- Closes a round hand hole in the side of a robot's hollow cast arm. There is one hole on each side, so 600 covers a year.
- The hole is 127 mm wide, in a machined pad 189 mm across. Four M8 threads stand in the pad on a 160 mm circle, at 45° to the arm's length.
- On one side the cover also carries a cable clamp inside the arm. The clamp has an M8 stud 10 mm long, on the hole's centre, and holds a 39 mm bundle 217 mm in from the pad.
- On the other side there is no clamp, and dust must stay out there too.
- The bundle tugs gently as the arm swings. Fitters take the covers off to reach the cables.

One cover for both sides saves a second drawing and a second spare. It is a plain disc of S235 plate, cut out and then drilled in a jig.

The clamp sets the thickness. Its stud is 10 mm long and its bundle hangs 217 mm away, so the thread should use the whole stud. A 10 mm plate gives that without a welded boss, and lies stiff on the pad. The M8 thread goes right through the centre. On the side without a clamp, a short screw plugs it.

The disc is 184 mm across, about 2.5 mm inside the pad's edge all round, so a slightly shifted casting doesn't leave it overhanging. It laps the hole's edge by 28 mm. Four 9 mm holes on the 160 circle take the M8 screws, whose heads stay on top where a fitter can get at them.

The model, in build123d:

```python
"""Hand cover."""

import math
from collections import namedtuple
from build123d import *

HERE = Location()
MIDDLE = ((0, 0),)
PITCH = {3: 0.5, 4: 0.7, 5: 0.8, 6: 1, 8: 1.25, 10: 1.5, 12: 1.75, 16: 2, 20: 2.5}
CLEAR = {3: 3.4, 4: 4.5, 5: 5.5, 6: 6.6, 8: 9, 10: 11, 12: 13.5, 16: 17.5, 20: 22}
HEAD = {3: 5.5, 4: 7, 5: 8.5, 6: 10, 8: 13, 10: 16, 12: 18, 16: 24, 20: 30}
Cut = namedtuple("Cut", "kind at d depth spots", defaults=[MIDDLE])
Plate = namedtuple("Plate", "outline t cuts", defaults=[()])


class Bolts(namedtuple("Bolts", "at spots m length grip sunk", defaults=[0])):
    """Screws across the joint face "at", with their heads toward its z. All are class 12.9, with medium thread lock."""

    def on(self, place):
        return self._replace(at=place * self.at)

    def through(self):
        top = self.at * Pos(0, 0, self.grip + self.sunk)
        holes = [Cut("drill", top, CLEAR[self.m], self.grip + self.sunk + 1, self.spots)]
        return holes + [Cut("sink", top, HEAD[self.m] + 2, self.sunk, self.spots)] * bool(self.sunk)

    def tapped(self):
        return [Cut("tap", self.at, self.m, self.length - self.grip + 2 * PITCH[self.m], self.spots)]


def polar(r, angle):
    return r * math.cos(math.radians(angle)), r * math.sin(math.radians(angle))


def ring(r, count, start=0):
    return tuple(polar(r, start + 360 * k / count) for k in range(count))


def oblong(x0, x1, y0, y1, r):
    return (x0 + r, y0 + r, r), (x1 - r, y0 + r, r), (x1 - r, y1 - r, r), (x0 + r, y1 - r, r)


def clamp_threads(*faces):
    return [Cut("tap", face, 8, 14) for face in faces]


LEAD_IN = 0.8
HAND_R = 95
HAND_BOLTS = Bolts(HERE, ring(80, 4, 45), 8, 20, 10)
HAND_COVER = Plate(((0, 0, HAND_R - 3),), HAND_BOLTS.grip, HAND_BOLTS.through() + clamp_threads(Pos(0, 0, HAND_BOLTS.grip)))


def belt(outline, inset=0):
    """For each circle of an outline: where the belt meets it, the middle of its arc, where it leaves, and the radius."""
    circles = [(x, y, r - inset) for x, y, r in outline]
    normals = [math.degrees(math.atan2(v - y, u - x) - math.acos((r - s) / math.hypot(u - x, v - y))) for (x, y, r), (u, v, s) in zip(circles, circles[1:] + circles[:1])]
    arcs = []
    for k, (x, y, r) in enumerate(circles):
        before, after = normals[k - 1], normals[k]
        sweep_angle = (after - before) % 360 if r > 0 else -((before - after) % 360)
        arcs.append((*[(x + polar(r, a)[0], y + polar(r, a)[1]) for a in (before, before + sweep_angle / 2, after)], r))
    return arcs


def sketch(outline, inset=0):
    if len(outline) == 1:
        x, y, r = outline[0]
        return Face(Wire.make_circle(r - inset, Plane((x, y, 0))))
    arcs, edges = belt(outline, inset), []
    for (start, middle, end, r), following in zip(arcs, arcs[1:] + arcs[:1]):
        if r:
            edges.append(Edge.make_three_point_arc(start, middle, end))
        edges.append(Edge.make_line(end, following[0]))
    return Face(Wire(edges))


def sharp(points):
    return tuple((x, y, 0) for x, y in points)


def pad(outline, at, height, draft=0, edge=0, inset=0, mode=Mode.ADD):
    """Extrudes an outline from the face "at", with draft and a rounded top edge."""
    with BuildPart(mode=Mode.PRIVATE) as block:
        extrude(sketch(outline, inset), height, dir=(0, 0, 1), taper=draft)
        if edge:
            fillet(block.edges().group_by(Axis.Z)[-1], edge)
    add(at * block.part, mode=mode)


def machine(cuts):
    """Takes holes, threads, seats, slots and keyways out of the piece."""
    tools = []
    for kind, at, d, depth, spots in cuts:
        if kind == "keyway":
            tool = Pos(0, -d[0] / 2, -depth) * Solid.make_box(d[1], d[0], depth)
        elif isinstance(d, tuple):
            length, width, r = d
            tool = Solid.extrude(sketch(((r - length / 2, 0, r), (length / 2 - r, 0, r)) if width == 2 * r else oblong(-length / 2, length / 2, -width / 2, width / 2, r)), (0, 0, -depth))
        else:
            r = d / 2
            wall = [(r + LEAD_IN, 0), (r, -LEAD_IN)] if kind == "seat" else [(r, 0)]
            floor = [(r - PITCH[d] / 2, -depth), (r - PITCH[d] / 2, -depth - 2 * PITCH[d]), (0, -depth - 2 * PITCH[d])] if kind == "tap" else [(0, -depth)]
            tool = Solid.revolve(Plane.XZ * sketch(sharp([(0, 0), *wall, (r, -depth), *floor])), 360, Axis.Z)
        tools += [at * Pos(x, y) * tool for x, y in spots]
    if tools:
        add(tools, mode=Mode.SUBTRACT)


def plate(piece):
    pad(piece.outline, HERE, piece.t)
    machine(piece.cuts)


with BuildPart() as part:
    plate(HAND_COVER)

result = part.part
```
